Inside a closed, dry cabinet, a welded stand carries a robot arm, and this part is its top. Four posts of 60 mm square tube stand below it, centred at ±170 mm both ways from the arm's axis. A column of Ø250 with a Ø170 bore stands on it, with eight Ø13.5 holes on Ø212, the first at 22.5°. The column's foot also has an 8 mm reamed hole at 0° and an 8 mm slot at 180° on the same circle, both 10.5 mm deep. The cabinet's roof is only 4 mm above, and its walls are at ±248. A braking stop tips the column with an estimated 2130 N·m. The need is 150 a year.

Bending between column and posts settles the thickness. If the arm tips along a diagonal, one post takes 2130 / 0.48 = 4.4 kN, acting 115 mm outside the column's edge. The plate is 344 mm wide there; at 20 mm thick its section modulus is 22 900 mm³ and the stress 22 MPa. At 10 mm it would be four times that, with eight times the deflection.

The column's screws come from above, and nuts underneath would be hard to reach inside the closed cabinet, so I tap eight M12 threads through the plate. 20 mm gives them 1.7 diameters. Two reamed 8 mm holes, 10.5 mm deep, take dowels that place the column.

The outline is 420 mm square, which leaves a 10 mm ledge round the posts for welding. S235 welds easily and is coated afterwards. The blank is plasma-cut, then drilled and tapped.

The part in CadQuery (millimetres):

```python
"""Arm plate."""

import cadquery as cq

BOLT_CIRCLE = 212
DOWEL = 8
STAND_T = 20
STAND_HALF = 210

plate = (
    cq.Workplane("XY")
    .rect(2 * STAND_HALF, 2 * STAND_HALF)
    .extrude(STAND_T)
    .edges("|Z")
    .fillet(10)
)

# M12 tapped holes, straddling the x axis
plate = (
    plate.faces(">Z")
    .workplane(origin=(0, 0, STAND_T))
    .polarArray(BOLT_CIRCLE / 2, 180 / 8, 360, 8)
    .hole(12)
)

# column dowels
plate = (
    plate.faces(">Z")
    .workplane(origin=(0, 0, STAND_T))
    .pushPoints([(BOLT_CIRCLE / 2, 0), (-BOLT_CIRCLE / 2, 0)])
    .hole(DOWEL, 10.5)
)

result = plate
```
